Please design the upright pin on which a mower's front caster swivels. It also tells the mower that its nose has left the ground: the caster then drops 10 mm.

Zero is the underside of the fork's crown, up is positive. The fork is glass-filled nylon with a bore of 7.98 mm, 14 long; the pin must never turn or pull out of it. Two 608 bearings (bore 8) sit in the chassis at 14 to 21 and 38 to 45, and the pin turns and slides in them. It must stop against the upper one after the 10 mm drop. A magnet, 5 mm across and 4 thick, rides on its tip with its top at 60.5 when the wheel is on the ground. Under the crown 5 mm are free.

Worst load: 102 N horizontally at the wheel's axle, 42 mm below zero. Wet soil and grass. 30,000 a year.

The load bends the pin most at the lower bearing: 102 N x 59.5 mm = 6.1 N m. In a section of 7.96 mm that is 123 MPa, which cold-worked stainless 304 carries, and it won't rust in wet grass.

The pin is cold headed. The 13 mm head, 2.4 thick, lies under the fork's crown and carries the fork when the nose is lifted. Above it, a rolled diamond knurl 12 mm long on an 8.06 blank is pressed hot into the nylon, so the pin can't turn in the fork.

The rest of the shank is ground to 7.96 mm. It slips through the fork's 7.98 bore on the way in, and slides in the 8 mm bearings with 0.04 of play.

A rolled groove at 55 takes a clip, which lands on the upper bearing after exactly 10 mm. The pin ends at 58.5, with a pocket 5.1 mm wide and 2 deep. The magnet is glued in and stands out to 60.5.

The model, in CadQuery:

```python
"""Caster stem. Knurled in the fork; greased, and a sliding fit in its 608 bearings; its end carries the magnet of the lift sensor."""

import cadquery as cq

PIN_GRIP = 45
PIN_TIP = 3.5
PIN_HEAD = (13, 2.4)
CASTER_DROP, CASTER_STEM_D, STEM_MAGNET = 10, 7.96, (5, 4)  # off the ground, the stem slides down through its 608 bearings
STEM_KNURL = (8.06, 12)  # blank diameter and length of the diamond knurl, DIN 82 RGE 0.5, that holds the stem in the fork


def turned(profile):
    """A solid of revolution about an upright axis, through corners (r, z)."""
    return cq.Workplane("XZ").polyline(profile).close().revolve(360, (0, 0, 0), (0, 1, 0))


def headed_pin(d, grip):
    """With a groove for a DIN 6799 clip 7."""
    r, (head, height), end = d / 2, PIN_HEAD, grip + PIN_TIP
    return turned([(0, -height), (head / 2 - 0.5, -height), (head / 2, 0.5 - height), (head / 2, 0), (r, 0), (r, grip), (3.5, grip), (3.5, grip + 0.95),
                   (r, grip + 0.95), (r, end - 0.8), (r - 0.5, end), (0, end)])


def magnet_seat():
    """Height of the pocket's floor over the stem's head."""
    return PIN_GRIP + CASTER_DROP + PIN_TIP - STEM_MAGNET[1] / 2


knurl = cq.Workplane("XY").circle(STEM_KNURL[0] / 2).extrude(STEM_KNURL[1])
pocket = cq.Workplane("XY", origin=(0, 0, magnet_seat())).circle((STEM_MAGNET[0] + 0.1) / 2).extrude(STEM_MAGNET[1])

stem = headed_pin(CASTER_STEM_D, PIN_GRIP + CASTER_DROP).union(knurl).cut(pocket)

result = stem
```
